Four times a year we need the end closure through which seven cables enter a sonar electronics tube at 6,000 m: 61 MPa outside, air inside, 76 MPa in the proof test. The tube is 177 mm outside, with a 142 mm seal bore 37 mm deep and four M6 threads on a 159.5 mm circle at 45°. Each cable has an M16 × 1.5 socket with a 20 mm shank and a plug 24 mm across. On the inner face hangs a chassis whose flange spans from 20 mm below the axis to 12 mm above, held by two M5 screws 80 mm apart on the axis line. The crew must be able to draw the cap off its tight seals without prying.

Pressure pushes the cap onto the tube, so the screws only hold it on deck. The cap is turned from 7075-T6 bar, hard anodised and sealed, the same metal as a tube of this duty at a modest price.

Flange and spigot make a plate 84 mm thick. As a simply supported disc it sees 1.24 × 76 × (79.75/84)² = 85 MPa in the proof test, before its holes. The weak spot is the corner where the spigot meets the flange. A half-round relief of 6 mm radius spreads the stress there, and it is packed with grease against the sea.

Two grooves 5.8 mm wide take O-rings with back-up rings. Four sockets sit 25 mm above the axis and three 40 mm below, so their wires pass over and under the chassis flange. Neighbouring plugs keep at least 10 mm between them for fingers. Two threaded holes in the flange let the cap's own M6 screws jack it off.

The part in OpenSCAD (millimetres):

```openscad
// Sonar socket cap. z runs out to sea along its axis, from the flange's seat on the tube at z = 0; once it is fitted, +y is up.

$fn = 96;
eps = 0.01;

HOUSING_D = 177;
HOUSING_BORE = 142;  // the seal seats, H8
UPPER_PORTS = [for (x = [-51, -17, 17, 51]) [x, 25]];
PORTS = concat(UPPER_PORTS, [[0, -40], [-36, -40], [36, -40]]);
CAP_T = 50;
SPIGOT_L = 34;
SPIGOT_PLAY = 0.18;
CAP_RELIEF_R = 6;  // a half-round relief where spigot meets flange; it is packed with silicone grease to keep the sea out
JACK_THREAD = 15;
JACK_RECESS_D = 10.5;
JACK_D = 6;
GROOVE_DEEP = 2.8;
GROOVE_W = 5.8;
GROOVES = [-15, -23.5];
TRAY_SCREW_Y = 40;
TRAY_SCREW_D = 5;
TRAY_SCREW_PITCH = 0.8;
SOCKET_SHANK = [16, 20];
SOCKET_PITCH = 1.5;
SOCKET_BORE = 10;
SCREW_CLEARANCE = 6.6;
DRILL_POINT = 118;
SIDES = [-1, 1];

spigot_r = (HOUSING_BORE - SPIGOT_PLAY) / 2;
flange_r = HOUSING_D / 2;
screw_r = (HOUSING_D + HOUSING_BORE) / 4;
edge = 1;

// Holes start at z = 0 and run up.
module through_hole(d, depth) {
    translate([0, 0, -eps])
        cylinder(d = d, h = depth + 2 * eps);
}

// Tapped if it has a pitch: d is the thread and depth its length.
module blind_hole(d, depth, pitch = 0) {
    core = d - pitch;
    deep = depth + 3 * pitch;
    rotate_extrude()
        polygon([
            [0, -eps],
            [d / 2, -eps],
            [d / 2, depth],
            if (pitch > 0) [core / 2, depth],
            if (pitch > 0) [core / 2, deep],
            [0, deep + core / 2 / tan(DRILL_POINT / 2)]
        ]);
}

module from_top() {
    translate([0, 0, CAP_T])
        rotate([180, 0, 0])
            children();
}

module cap_section() {
    difference() {
        polygon(concat(
            [[0, -SPIGOT_L], [spigot_r - 1.5, -SPIGOT_L], [spigot_r, 2.5 - SPIGOT_L]],
            [for (a = [270 : -7.5 : 90])
                [spigot_r + CAP_RELIEF_R * cos(a), -CAP_RELIEF_R + CAP_RELIEF_R * sin(a)]],
            [
                [flange_r - edge, 0],
                [flange_r, edge],
                [flange_r, CAP_T - edge],
                [flange_r - edge, CAP_T],
                [0, CAP_T]
            ]
        ));
        for (z = GROOVES)
            translate([HOUSING_BORE / 2 - GROOVE_DEEP, z - GROOVE_W])
                square([15, GROOVE_W]);
    }
}

// For the cap's screws, two jacking screws, sockets and tray.
module cap_holes() {
    for (a = [45, 135, 225, 315])
        rotate([0, 0, a])
            translate([screw_r, 0, 0])
                through_hole(SCREW_CLEARANCE, CAP_T);

    for (s = SIDES)
        translate([s * screw_r, 0, 0]) {
            from_top() blind_hole(JACK_RECESS_D, CAP_T - JACK_THREAD);
            through_hole(JACK_D, JACK_THREAD);
        }

    for (p = PORTS)
        translate([p[0], p[1], 0])
            from_top() {
                blind_hole(SOCKET_SHANK[0], SOCKET_SHANK[1] + 3, SOCKET_PITCH);
                through_hole(SOCKET_BORE, CAP_T + SPIGOT_L);
            }

    for (s = SIDES)
        translate([s * TRAY_SCREW_Y, 0, -SPIGOT_L])
            blind_hole(TRAY_SCREW_D, 11, TRAY_SCREW_PITCH);
}

module sonar_socket_cap() {
    difference() {
        rotate_extrude($fn = 192) cap_section();
        cap_holes();
    }
}

sonar_socket_cap();
```
